A label reel turns on a 24.96 mm shaft, which has a flat 1 mm deep along part of its length. Rolls differ in width, so the front flange has to be set anywhere along the shaft and stay there. Design the piece that carries this flange.

The flange is a clear plastic disc, 3 mm thick, with a 25.4 mm bore and four 3.4 mm holes on a 34 mm circle. It lies between your piece and the roll, and its M3 x 10 screws come from the roll's side. With the widest roll, 43 mm of shaft is left in front of the flange.

Allow 40 N along the shaft, the weight of a full roll leaning on the flange. The reel turns at up to 50 rpm. The operator resets the width with one hex key and must not mark the shaft. Indoor use with paper dust. We need 60 a year.

The flange must hold at any place and leave no marks, so a set screw is out. I clamp the shaft all round with a slit collar, turned from aluminium 6061, 63 mm across and 26 mm long, bored 25 mm.

The clearance on the shaft is 0.04 mm. To take it up, the slit must close by π x 0.04 = 0.13 mm; at 7 mm wide it has ample room. One M5 x 25 screw crosses it, 22 mm from the axis. Its head sits in a 9.5 mm counterbore, and about 11 mm of thread engages beyond the slit.

The four M3 threads for the flange are 8 mm deep from the back face; the screws use 7. The clamp screw lies 17.5 mm from that face, so its counterbore stays clear of them. The collar is bored in the same chucking as it is turned, and slit last, so that the bore stays round while it is cut.

CAD program (OpenSCAD, mm):

```openscad
// Reel collar. A slit collar: its screw draws it shut on the shaft, and sets the reel's width.

$fn = 96;
eps = 0.01;

LEAD_IN = 0.4;
PITCH = [[3, 0.5], [5, 0.8]];
CLEARANCE = [[5, 5.5]];
FLANGE_PCD = 34;
REEL_SHAFT_D = 25;
COLLAR_D = 63;
COLLAR_LENGTH = 26;
COLLAR_SLIT = 7;
COLLAR_SLIT_ANGLE = 10;
COLLAR_SCREW = [22, 17.5];

function point(d) = d / 2 / tan(70);

function core_hole(size) = size - lookup(size, PITCH);

// A sleeve, chamfered at its ends.
module sleeve(d, length, bore, edge = LEAD_IN) {
    rotate_extrude($fn = 192)
        polygon([
            [d / 2 - edge, 0], [d / 2, edge],
            [d / 2, length - edge], [d / 2 - edge, length],
            [bore / 2 + edge, length], [bore / 2, length - edge],
            [bore / 2, edge], [bore / 2 + edge, 0]
        ]);
}

// A round hole down from z = 0: d at its mouth, then corners [diameter, depth].
module sink(d, corners) {
    rotate_extrude()
        polygon(concat(
            [[0, eps], [d / 2, eps]],
            [for (c = corners) [c[0] / 2, -c[1]]],
            corners[len(corners) - 1][0] > 0 ? [[0, -corners[len(corners) - 1][1]]] : []
        ));
}

// A blind thread, and the core hole that runs on below it.
module tap(size, depth) {
    core = core_hole(size);
    floor_depth = depth + 2 * lookup(size, PITCH);
    sink(size, [[size, depth], [core, depth], [core, floor_depth], [0, floor_depth + point(core)]]);
}

module counterbore(size, head, sunk, depth) {
    clearance = lookup(size, CLEARANCE);
    sink(head, [[head, sunk], [clearance, sunk], [clearance, depth]]);
}

difference() {
    sleeve(COLLAR_D, COLLAR_LENGTH, REEL_SHAFT_D);

    rotate([0, 0, COLLAR_SLIT_ANGLE]) {
        translate([0, -COLLAR_SLIT / 2, -eps])
            cube([COLLAR_D, COLLAR_SLIT, COLLAR_LENGTH + 2 * eps]);

        translate([COLLAR_SCREW[0], 10, COLLAR_SCREW[1]])
            rotate([-90, 0, 0]) {
                translate([0, 0, 20])
                    counterbore(5, 9.5, 20, 30);
                tap(5, 26.5);
            }
    }

    for (k = [0:3])
        rotate([0, 0, 45 + 90 * k])
            translate([FLANGE_PCD / 2, 0, 0])
                rotate([180, 0, 0])
                    tap(3, 8);
}
```
